Three nested compression springs in a robot's balancer all press on one plate, which passes their force to a pull rod. That plate is your part; we need 400 a year.

The springs measure, outside diameter by wire: 270 × 25, 214 × 21 and 166 × 17 mm. At full stroke they press with 13, 10 and 7 kN. Their ends sit 12 mm behind the rod's shoulder, and the nest must stay centred on the rod.

The rod has a 45 mm shank, then the shoulder, then an M33 thread 62 mm long. A nut 26 mm high and 50 mm across flats takes the force from behind and must engage fully.

Everything slides inside a cast shell of 276 mm bore, dry and closed but for four 6 mm vents in its front wall, and must not scrape it.

The force arrives on three rings and leaves through a nut only 50 mm wide, so the plate bends like a dish. It needs depth at the hub and very little at the rim.

The back is therefore a cone. Behind the springs' seat the disc is 17 mm thick just outside the raised hub and 8 mm at the rim. Treating the plate beside the hub as plain cantilever strips, the three springs give about 60 MPa, and about 87 MPa at the nut's edge, where it is 32 mm thick. C45 carries both easily.

It is turned from a sawn slug, blackened and oiled. The black layer alone is porous, and the shell breathes room air through its vents; with the oil in it, that is protection enough in a dry shell.

A raised hub, 128 mm across and 12 mm high, enters the inner spring, whose inside is 132 mm. It also brings the seat to its place behind the rod's shoulder. The hub is 32 mm long in all, so the nut keeps its whole thread. The bore is 34 mm. The rim matches the outer spring at 270 mm and clears the shell by 3 mm.

The part in CadQuery (millimetres):

```python
"""Spring disc."""

import math
import cadquery as cq


def broken(profile):
    """A turned profile with its chamfers cut, as (diameter, z)."""
    out = []
    for before, here, after in zip(profile[-1:] + profile[:-1], profile, profile[1:] + profile[:1]):
        for other in (before, after) if len(here) > 2 else ():
            share = here[2] / math.hypot((other[0] - here[0]) / 2, other[1] - here[1])
            out.append((here[0] + (other[0] - here[0]) * share, here[1] + (other[1] - here[1]) * share))
        out += [here] if len(here) == 2 else []
    return out


profile = [(34, -32, 1), (80, -32), (270, -20, 1), (270, -12, 1), (128, -12), (128, 0, 2), (34, 0, 1)]

result = (
    cq.Workplane("XZ")
    .polyline([(d / 2, z) for d, z in broken(profile)])
    .close()
    .revolve(360, (0, 0, 0), (0, 1, 0))
)
```
